- Outer skin for the lower left side of a benchtop instrument, 800 mm deep.
- Heights are from the bench, sideways distances from the side frame's outer face.
- Front and rear panels end at 33 mm; a 3 mm gap to them is wanted. The instrument's side may reach 90 mm.
- The cover starts 20 mm above the bench. A similar upper cover meets it at 570 mm, again with a 3 mm gap.
- At the front, a recessed strip shows between two doors, from 333 to 367 mm high. It ends at 0 mm, so the cover must close the front there, from its rim inward to 1 mm from the strip. The doors' corners beside it are round, with a 13 mm radius.
- Four ABS posts, which are parts of their own, are glued to the cover's flat inner face and screwed to the side frame.
- It carries no load but handling. The room is at 15 to 32 °C, and it is wiped with 70% ethanol.
- 150 a year, with no budget for injection moulds.

A shell of 800 × 549 mm and 52 mm deep, 150 times a year, suits thermoforming: one simple form instead of an injection mould. I use ABS with a 3.5 mm wall, painted.

The form asks for 3° of draft and round corners. Corners have a 15 mm radius and the outer edge 11 mm, so the sheet is not drawn thin there.

The sheet is formed 40 mm past the seam and cut at 568.5 mm. The cut edge is then straight, without a corner radius, and can meet the upper cover evenly.

The closing piece beside the strip is part of the same front wall. I form the wall 35 mm deeper, and the router trims the rim back everywhere except for a nose 28 mm high, with 3 mm to each door.

ABS grows more than the aluminium frame: in height 549 × 17 K × (90 − 23) × 10⁻⁶ = 0.6 mm over the room's range, which the 3 mm gap at the seam absorbs.

The part in FreeCAD (millimetres):

```python
"""Lower left cover. x = 0 is the instrument's front, y the height above the bench, and z = 0 the rim, 36 outside the side frame's outer face.
HALF_WIDTH and PANEL_X are from the instrument's middle; that face is at 590."""

import math
import FreeCAD as App
import Part
from FreeCAD import Vector

HALF_WIDTH, DEPTH, TOP = 678, 800, 925
SKIRT, SEAM, GAP = 20, 570, 3
PANEL_X = 623
RIM_X = PANEL_X + GAP
COVER_DEPTH, NOSE_DEPTH, COVER_WALL = HALF_WIDTH - RIM_X, 35, 3.5
DRAFT = 3
FLAP_Z, MIDDLE_Z = (42, 333), (367, SEAM - GAP / 2)
NOSE_Z, NOSE_R = (FLAP_Z[1] + GAP, MIDDLE_Z[0] - GAP), 10


def outline(box, r, z):
    """A rectangle with round corners, over box = (u0, u1, v0, v1) at height z."""
    u0, u1, v0, v1 = box[0] + r, box[1] - r, box[2] + r, box[3] - r
    centres = [(u1, v1), (u0, v1), (u0, v0), (u1, v0)]
    arcs = [Part.makeCircle(r, Vector(u, v, z), Vector(0, 0, 1), 90 * i, 90 * (i + 1))
            for i, (u, v) in enumerate(centres)]
    edges = []
    for i, arc in enumerate(arcs):
        last = arcs[i - 1]
        edges += [Part.makeLine(last.valueAt(last.LastParameter), arc.valueAt(arc.FirstParameter)), arc]
    return Part.Wire(edges)


def tray(box, radius, height, edge, wall=0, below=0):
    """A drafted body with a rounded top edge, over box = (u0, u1, v0, v1) at z = 0; with wall, the room inside it, which is the forming tool."""
    slope = math.tan(math.radians(DRAFT))
    top = height - wall
    sections = []
    for z in (-below, top):
        inset = wall / math.cos(math.radians(DRAFT)) + z * slope
        u0, u1, v0, v1 = box[0] + inset, box[1] - inset, box[2] + inset, box[3] - inset
        sections.append(outline((u0, u1, v0, v1), radius - inset, z))
    body = Part.makeLoft(sections, True, True)
    return body.makeFillet(edge - wall, [e for e in body.Edges if e.CenterOfMass.z > top - 0.01])


# A side cover lies with its rim on z = 0; its x runs to the front on the left. It is formed 40 past the seam.
form = (-DEPTH, 0, SKIRT, SEAM + 40), 15, COVER_DEPTH, 11
cover = tray(*form, below=NOSE_DEPTH).cut(tray(*form, COVER_WALL, NOSE_DEPTH))


def at(y, z):
    return Vector(-2 * DEPTH, y, z)


# the rim is trimmed back, but for the nose beside the strip
n0, n1 = NOSE_Z
bend = NOSE_R * (1 - math.sqrt(0.5))
trim = Part.Wire([
    Part.makeLine(at(0, 0), at(n0 - NOSE_R, 0)),
    Part.Arc(at(n0 - NOSE_R, 0), at(n0 - bend, -bend), at(n0, -NOSE_R)).toShape(),
    Part.makeLine(at(n0, -NOSE_R), at(n0, -NOSE_DEPTH)),
    Part.makeLine(at(n0, -NOSE_DEPTH), at(n1, -NOSE_DEPTH)),
    Part.makeLine(at(n1, -NOSE_DEPTH), at(n1, -NOSE_R)),
    Part.Arc(at(n1, -NOSE_R), at(n1 + bend, -bend), at(n1 + NOSE_R, 0)).toShape(),
    Part.makeLine(at(n1 + NOSE_R, 0), at(MIDDLE_Z[1], 0)),
    Part.makeLine(at(MIDDLE_Z[1], 0), at(MIDDLE_Z[1], 2 * COVER_DEPTH)),
    Part.makeLine(at(MIDDLE_Z[1], 2 * COVER_DEPTH), at(0, 2 * COVER_DEPTH)),
    Part.makeLine(at(0, 2 * COVER_DEPTH), at(0, 0)),
])
cover = cover.common(Part.Face(trim).extrude(Vector(4 * DEPTH, 0, 0)))
cover = cover.cut(Part.makeBox(1.5 * DEPTH, TOP, NOSE_DEPTH, Vector(-2 * DEPTH, 0, -NOSE_DEPTH)))

result = cover.removeSplitter()
Part.show(result)
```
